A tap changer's current collector is a thin copper hoop, 394.5 mm inside, 4.76 mm thick and 121 mm high, pierced by two rows of windows and held only by five studs at its lower edge; this part keeps its free upper edge round while a sliding contact presses outward with 91 N, 54.5 mm below that edge, anywhere on the circumference. The contact unit comes down through a throat of 185 mm radius, which the hoop may not narrow, then moves sideways under this part, where it reaches up to 19 mm below the hoop's top edge. Three go into each switch, 900 a year, and work in oil at up to 90 °C.

The hoop is soft because it is thin, so its free edge needs depth in the radial direction. A ring of rectangular section, 12 mm deep and 10 mm high, sits inside the top edge. Its stiffness against going out of round is 10 x 12³ / 12 = 1,440 mm⁴, more than the whole hoop has even without windows: 121 x 4.76³ / 12 = 1,087 mm⁴.

Both sizes stop at the passing contact unit. With 12 mm of depth the inner radius is 185.2 mm, just outside the 185 mm throat. With 10 mm of height, 9 mm remain above the unit when it moves sideways.

The ring is copper, so it expands with the hoop and can be brazed to it. It is bent from about 1.2 m of 12 x 10 mm bar and closed, because cutting it from plate would waste the whole middle. It carries no sliding contact and stays unplated.

CAD program (CadQuery, mm):

```python
"""Support ring."""

import cadquery as cq

RING_R = 202
RING_T = 4.76
RING_IN, HOOP_W = RING_R - RING_T, 12

outer = 2 * RING_IN
bore = 2 * (RING_IN - HOOP_W)
length = 10

result = cq.Workplane("XY").circle(outer / 2).circle(bore / 2).extrude(length)
```
